- Belly of a folding quadcopter: carries four arms, battery and circuit board. 100,000 a year.
- Datum: craft's centre on the floor, nose −y, z up; mm.
- Arms on the diagonals: root 7.6 wide, resting at z 9.6; pin 1.5×12 at radius 23, z 15.5. A sliding collar, bore 9.9 wide, floor z 6.4, grips the body beyond radius 30.3.
- Under each pin: plunger, stem 4.4×6, top z 12.7, travel 1, on a 2.5 spring 8 long pushing up.
- A fall puts 90 N upward at radius 32.5 and 83 N downward on the pin.
- Battery 34×20×8 at y 3.6, connector 10×6×4.4 ahead, two 1.2 leads.
- Door 22×43×1.2, hooked at x −14.3, latched at x 16.2.
- Board: underside z 14.6, screws x ±14.2.
- Upper body: seam z 6.5, wall 1.1, lobes radius 8.5 at radius 22, bosses 3.1 at (±15.7, ±8).

Everything hangs on this piece, so I mould it in one, in ABS, with a 1.2 mm floor.

The spring pushes each hinge pin upward, so the pin runs in two closed eyes, bored 1.55 mm. Each is 2.0 mm thick at the pin, and 83 N over both gives 83/(2 x 2.0 x 1.5) = 14 MPa. Their holes need a slide in the mould at each corner.

The collar grips a tongue 9 mm wide and 3.1 mm high. With 90 N acting 2.4 mm from its root, it sees 216/14.4 = 15 MPa. The last millimetre of its underside tapers 20° so that the collar finds it. Between the two eyes, under the pin, stands the plunger's guide, 4.7 mm at its mouth.

The bay leaves 34.5 mm for the pouch, between its rear wall and ribs that keep the cell off the connector. A slotted cleat under the board keeps the plug's pull off the solder. Its slots are 0.9 mm wide and squeeze the leads by 0.3 mm; slots of 1.15 mm would squeeze them by 0.05 mm, which is no more than a lead's diameter varies. Silicone adhesive fixes the leads as well: a bead in and beside each slot, 3 mm along the lead, laid just before the board goes down and its nose presses the leads in. At 1 MPa it holds 3.14 x 1.2 x 3 x 1 = 11 N on each lead, and I reckon with 5 N on each when the plug is pulled. It must be a neutral-curing grade, since the acid from the common kind attacks copper. A 1 mm lip locates the upper body.

The part in CadQuery (millimetres):

```python
"""Lower body."""

import cadquery as cq
from math import cos, radians, sin, tan

ARC = "arc"  # marks the middle point of an arc in an outline
SIDES = (-1, 1)
WALL = 1
DRAFT, LEAST_DRAFT = 1, 0.6
PLAY = 0.1
BLEND = 0.3
LEAD_SQUEEZE = 0.3  # of a battery lead in the cleat, well over what its diameter varies
LEAD_IN = 0.3
ARM_ANGLES = (225, 315, 45, 135)
HINGE_X, HINGE_Z = 23, 15.5
PILOT_D = 1.1
CLEAR_D = 1.6
SHORT_SCREW = 4
BOSS_D, WELL_D, WELL_BOSS_D = 3.1, 3, 5.2
SEAT = 1  # the floor under a screw's head
SPIGOT = 0.5  # a boss enters the other half this far
ROOT_HALF = 3.8
CAM_R = 2.8
PIN_L = 12
EYE_HOLE = 1.55
TONGUE_Z, TONGUE_TOP = 6.5, 9.6
LOCK_X = 30.3
BELLY_Z = 2.3
SPLIT_Z = 6.5
FLOOR, BODY_WALL = 1.2, 1.1
FLOOR_Z = BELLY_Z + FLOOR
LOBE_X = 22
LOBE_R = 8.5
WAIST, BASE, NOSE = (19.5, 11), (12.7, 23.2), (10, 24)  # half sizes in plan
BELLY_INSET, BELLY_DRAFT, LIP_H = 0.7, 3, 1
BELLY_GROOVES, BELLY_GROOVE = (-73, -56, 56, 73), (0.6, 0.5)  # degrees round each lobe from its arm; half depth and half width
NOSE_SEAM_X, NOSE_SEAM, NOSE_BAND_Z = 7.5, 0.3, 4.6
SLOT_HALF = ROOT_HALF + 0.2
SADDLE_HALF = PIN_L / 2 + PLAY
EYE_R, LIP_Z = 1.9, 11
SADDLE = ((20.7, 3), (HINGE_X - EYE_R, HINGE_Z), (HINGE_X, HINGE_Z + EYE_R, ARC), (HINGE_X + EYE_R, HINGE_Z), (HINGE_X + EYE_R + PLAY, LIP_Z), (LOCK_X - PLAY, LIP_Z), (LOCK_X, 3))
SADDLE_WEB = (1.6, 0.45)  # half sizes: it joins each saddle fully to the lobe's wall
TONGUE_X, TONGUE_HALF, TONGUE_TAPER = 33.5, 4.5, 20  # the lock collar slides over it; its underside tapers for the last millimetre
TONGUE = ((29, TONGUE_Z), (TONGUE_X - 1, TONGUE_Z), (TONGUE_X, TONGUE_Z + tan(radians(TONGUE_TAPER))), (TONGUE_X - 0.05, TONGUE_TOP - 0.4), (TONGUE_X - 0.5, TONGUE_TOP), (29, TONGUE_TOP))
TONGUE_WEB = ((27.6, 3), (LOCK_X - 0.2, 3), (LOCK_X - 0.3, TONGUE_TOP), (27.8, TONGUE_TOP))
BODY_SCREW = (15.7, 8, 7.5)  # x, y, height of the head's seat
PLUNGER_L = 6
PLUNGER_BAR = 1.2
PLUNGER_TRAVEL = 1
PLUNGER_TOP = HINGE_Z - CAM_R
GUIDE_D, GUIDE_BORE, GUIDE_TOP = 6.8, 4.7, PLUNGER_TOP - PLUNGER_BAR - PLUNGER_TRAVEL
GUIDE_RIB = ((HINGE_X - 1.1, 3), (HINGE_X + 1.1, 3), (HINGE_X + 1, GUIDE_TOP), (HINGE_X - 1, GUIDE_TOP))
SPRING_D = 2.5
CELL = (20, 34, 8)
CELL_Y = 3.6
CELL_STOP = CELL_Y - CELL[1] / 2 - 0.4  # the ribs in front of the cell leave room for the longest pouch
BAY = (10.6, 20.8)
BAY_TOP = 12.2
BAY_ROOF = BAY_TOP + WALL
DOOR, DOOR_WING = (11, 21.5), (14.3, 5.4)
DOOR_TAB_Y, DOOR_TAB_W, DOOR_TAB_L = 3.6, 2.6, 1.1
LATCH_X = 16.2
LATCH_HALF = 3
LATCH_ROOM_TOP = 10.6
NAIL_NICK = (1.5, 1.1)
BOARD_Z = 14.6
BOARD_SCREW_X = 14.2
BOARD_POSTS, BOARD_POST_D = ((4.9, -5.9), (10.8, -5.9), (4.9, 5.9), (10.8, 5.9), (2.8, 18)), 1.4  # on each side, under the sockets and the switch
POWER_AT = (-5.5, -17.65)
POWER_SOCKET = (6, 4.4, 7)
POWER_GRIP = 3
POWER_LUG = 1
POWER_LEAD_D = 1.2
POWER_PAD_Y = (-15, -17.5)
LEAD_WINDOW, CLEAT = (4.5, 3.1, -5, -17.5), (0.6, 3.2, 0.8, -16.2)  # half sizes and middle


def level(x, y, z, way=1):
    """A level workplane that looks up (1) or down (-1)."""
    return cq.Workplane(cq.Plane((x, y, z), (way, 0, 0), (0, 0, way)))


def oblong(half_u, half_v, u=0, v=0, z=0, way=1):
    return level(u, v, z, way).rect(2 * half_u, 2 * half_v)


def disc(x, y, z, diameter, way=1):
    return level(x, y, z, way).circle(diameter / 2)


def rib(points, half, base, y=0, draft=DRAFT):
    """A rib with the outline (x, z), which is 2 * half thick at the height base and thinner above."""
    flanks = []
    for s in SIDES:
        spots = [cq.Vector(x, y + s * (half - (z - base) * tan(radians(draft))), z) for x, z, *_ in (*points, points[0])]
        edges, k = [], 0
        while k < len(points):
            arc = ARC in points[(k + 1) % len(points)]
            edges.append(cq.Edge.makeThreePointArc(*spots[k:k + 3]) if arc else cq.Edge.makeLine(*spots[k:k + 2]))
            k += 1 + arc
        flanks.append(cq.Wire.assembleEdges(edges))
    return cq.Solid.makeLoft(flanks)


def turned(part, angle):
    return part.rotate((0, 0, 0), (0, 0, 1), angle)


def polar(radius, angle, x=0):
    return x + radius * cos(radians(angle)), radius * sin(radians(angle))


def pin_way(diameter, half):
    """A hole for the hinge pin through a width of 2 * half, with a lead-in on the side that the pin comes from."""
    r = diameter / 2
    profile = [(0, -half - 1), (r, -half - 1), (r, half - LEAD_IN - PLAY), (r + LEAD_IN, half - PLAY), (r + LEAD_IN, half + 1), (0, half + 1)]
    return level(HINGE_X, 0, HINGE_Z).polyline(profile).close().revolve(360, (0, 0), (0, 1))


def screw_well(x, y, seat, bottom):
    """What a screw's head, its shank and the other half's boss take out of a well."""
    return (
        disc(x, y, bottom, WELL_D + 0.1).extrude(seat - bottom, taper=LEAST_DRAFT)
        .union(disc(x, y, seat, CLEAR_D).extrude(SEAT))
        .union(disc(x, y, seat + SEAT, BOSS_D + PLAY).extrude(SPIGOT + 0.2))
    )


def footprint(inset, z, way=1):
    """The outlines whose union is the body's plan: waist, base and four lobes."""
    return [*(oblong(x - inset, y - inset, z=z, way=way) for x, y in (WAIST, BASE)), *(disc(*polar(LOBE_X, a), z, 2 * (LOBE_R - inset), way) for a in ARM_ANGLES)]


def hinge_tower():
    """One corner of the lower body: two eyes for the hinge pin, the plunger's guide and the tongue."""
    tower = cq.Workplane()
    for s in SIDES:
        tower = tower.union(rib(SADDLE, (SADDLE_HALF - SLOT_HALF) / 2, LIP_Z, s * (SADDLE_HALF + SLOT_HALF) / 2, LEAST_DRAFT))
        tower = tower.union(oblong(*SADDLE_WEB, LOBE_X, s * SADDLE_HALF, z=FLOOR_Z).extrude(SPLIT_Z + LIP_H - FLOOR_Z, taper=DRAFT))
    # under the split it stays inside the lobe
    outside = (
        disc(LOBE_X, 0, SPLIT_Z, 30, -1).extrude(SPLIT_Z)
        .cut(disc(LOBE_X, 0, SPLIT_Z, 2 * (LOBE_R - BELLY_INSET - 0.5), -1).extrude(SPLIT_Z, taper=BELLY_DRAFT))
    )
    return (
        tower.cut(pin_way(EYE_HOLE, SADDLE_HALF))
        .union(disc(HINGE_X, 0, BELLY_Z + 0.5, GUIDE_D).extrude(GUIDE_TOP - BELLY_Z - 0.5, taper=LEAST_DRAFT))
        .union(rib(GUIDE_RIB, SLOT_HALF + WALL, LIP_Z))
        .union(rib(TONGUE_WEB, SLOT_HALF + WALL, LIP_Z))
        .cut(outside)
        .union(rib(TONGUE, TONGUE_HALF, TONGUE_Z))
        .cut(disc(HINGE_X, 0, GUIDE_TOP, GUIDE_BORE, -1).extrude(PLUNGER_L + 0.2, taper=LEAST_DRAFT))
    )


def belly_grooves():
    """The upright grooves round one lobe of the lower body."""
    groove = oblong(*BELLY_GROOVE, LOBE_R - BELLY_INSET, z=BELLY_Z).extrude(SPLIT_Z - BELLY_Z - 0.6, taper=DRAFT)
    grooves = cq.Workplane()
    for angle in BELLY_GROOVES:
        grooves = grooves.union(turned(groove, angle).translate((LOBE_X, 0, 0)))
    return grooves


def door_outline(gap):
    (x, y), (wing_x, wing_y) = ((u + gap, v + gap) for u, v in (DOOR, DOOR_WING))
    half = [(x, y - 1), (x - 1, y), (1 - x, y), (-x, y - 1), (-x, wing_y + 2), (-wing_x, wing_y)]
    return half + [(u, -v) for u, v in reversed(half)]


def bay_room():
    """The battery bay, the door's recess, and the window of its latch with a nick for the nail."""
    inner, half = BAY[0] + WALL, LATCH_HALF + 0.3
    bay = (
        oblong(*BAY, z=FLOOR_Z).extrude(BAY_TOP - FLOOR_Z, taper=LEAST_DRAFT)
        .union(level(0, 0, FLOOR_Z).polyline(door_outline(PLAY)).close().extrude(-FLOOR - 0.5))
        .union(oblong((LATCH_X - inner) / 2, half, (LATCH_X + inner) / 2, z=BELLY_Z).extrude(LATCH_ROOM_TOP - BELLY_Z, taper=LEAST_DRAFT))
        .union(oblong(1, half, DOOR[0], z=BELLY_Z).extrude(FLOOR))
        .union(oblong(NAIL_NICK[0], half, LATCH_X, z=BELLY_Z).extrude(NAIL_NICK[1], taper=5 * DRAFT))
    )
    for s in SIDES:  # two ribs keep the cell off the connector
        bay = bay.cut(oblong(1.5, 0.6, s * BAY[0], CELL_STOP - 0.6, BAY_TOP, -1).extrude(BAY_TOP - FLOOR_Z - 1, taper=LEAST_DRAFT))
    # the connector's pocket: a rib beyond each end, and one above with a lug toward the cell
    x, y = POWER_AT
    for end in (x - 0.75, x + POWER_SOCKET[2] + POWER_GRIP + 0.75):
        bay = bay.cut(oblong(0.6, 1.5, end, -BAY[1], BAY_TOP, -1).extrude(BAY_TOP - FLOOR_Z - 0.5, taper=LEAST_DRAFT))
    for size, lug in (((0.6, 3.6, CLEAT[2], y), 0), ((0.6, 0.4, CLEAT[2], CELL_STOP - 0.4), POWER_LUG)):
        bay = bay.cut(oblong(*size, BAY_TOP, -1).extrude(BAY_TOP - FLOOR_Z - POWER_SOCKET[1] - 0.15 + lug, taper=LEAST_DRAFT))
    return bay


def belly_room():
    inset, top = BODY_WALL + PLAY + WALL, SPLIT_Z + LIP_H
    room = cq.Workplane()
    for outline in (oblong(WAIST[0] - inset, WAIST[1], z=top, way=-1), *footprint(inset, top, -1)[2:]):
        room = room.union(outline.extrude(top - FLOOR_Z, taper=DRAFT))
    return room


screw_x, screw_y, seat = BODY_SCREW
body = cq.Workplane()
for outline in (*footprint(BELLY_INSET, SPLIT_Z, -1), oblong(NOSE[0], NOSE[1] - PLAY, z=SPLIT_Z, way=-1)):
    pan = outline.extrude(SPLIT_Z - BELLY_Z, taper=BELLY_DRAFT).faces("<Z").edges().fillet(2 * BLEND)
    body = body.union(pan)
for outline in footprint(BODY_WALL + PLAY, SPLIT_Z):  # the lip that locates the upper body
    body = body.union(outline.extrude(LIP_H, taper=2 * DRAFT))
body = body.cut(belly_room())
grooves = belly_grooves()
for angle in ARM_ANGLES:
    body = body.cut(turned(grooves, angle))

# the nose's panel: a seam on each side and a sunk band below
body = body.cut(oblong(NOSE_SEAM_X, 2 * NOSE_SEAM, 0, -NOSE[1], BELLY_Z).extrude(NOSE_BAND_Z - BELLY_Z, taper=DRAFT))
for s in SIDES:
    body = body.cut(oblong(NOSE_SEAM, 2 * NOSE_SEAM, s * NOSE_SEAM_X, -NOSE[1], BELLY_Z).extrude(SPLIT_Z - BELLY_Z, taper=LEAST_DRAFT))

# battery bay, with the flange that the door lies on
body = body.union(oblong(BAY[0] + BODY_WALL, BAY[1] + BODY_WALL, z=FLOOR_Z).extrude(BAY_ROOF - FLOOR_Z, taper=LEAST_DRAFT))
body = body.union(oblong(WAIST[0] - 1.5, DOOR_WING[1] + 2.6, z=FLOOR_Z).extrude(WALL))

tower = hinge_tower()
for angle in ARM_ANGLES:
    body = body.union(turned(tower, angle))
for angle in ARM_ANGLES:
    body = body.cut(disc(*polar(HINGE_X, angle), SPLIT_Z + 0.1, SPRING_D + 0.4, -1).extrude(SPLIT_Z + 0.1 - FLOOR_Z, taper=DRAFT))

for s in SIDES:  # posts for the board, tied to the bay
    body = (
        body.union(disc(s * BOARD_SCREW_X, 0, FLOOR_Z, BOSS_D + 0.4).extrude(BOARD_Z - FLOOR_Z, taper=LEAST_DRAFT))
        .union(oblong(1.1, 1, s * (BAY[0] + 1.6), z=FLOOR_Z).extrude(BAY_ROOF - FLOOR_Z, taper=LEAST_DRAFT))
        .cut(disc(s * BOARD_SCREW_X, 0, BOARD_Z, PILOT_D, -1).extrude(SHORT_SCREW))
    )
    for x, y in BOARD_POSTS:
        body = body.union(disc(s * x, y, BAY_ROOF, BOARD_POST_D).extrude(BOARD_Z - BAY_ROOF, taper=DRAFT))
    for t in SIDES:
        boss = disc(s * screw_x, t * screw_y, FLOOR_Z - 0.5, WELL_BOSS_D + 0.1).extrude(seat + SEAT + SPIGOT - FLOOR_Z + 0.5, taper=LEAST_DRAFT)
        body = body.union(boss).cut(screw_well(s * screw_x, t * screw_y, seat, BELLY_Z))

# a cleat carries the board's nose and grips the battery leads, which silicone fixes in it and which go down through a window
body = body.union(oblong(*CLEAT, BAY_ROOF).extrude(BOARD_Z - BAY_ROOF, taper=DRAFT))
for y in POWER_PAD_Y:
    body = body.cut(oblong(1, (POWER_LEAD_D - LEAD_SQUEEZE) / 2, CLEAT[2], y, BAY_ROOF).extrude(BOARD_Z - BAY_ROOF))
body = body.cut(oblong(*LEAD_WINDOW, BAY_TOP).extrude(WALL))
body = body.cut(bay_room())
for s in SIDES:  # windows for the door's tabs
    body = body.cut(oblong(DOOR_TAB_L + 0.8, DOOR_TAB_W / 2 + 0.2, -DOOR_WING[0] + 0.5, s * DOOR_TAB_Y, FLOOR_Z).extrude(WALL))

result = body
```
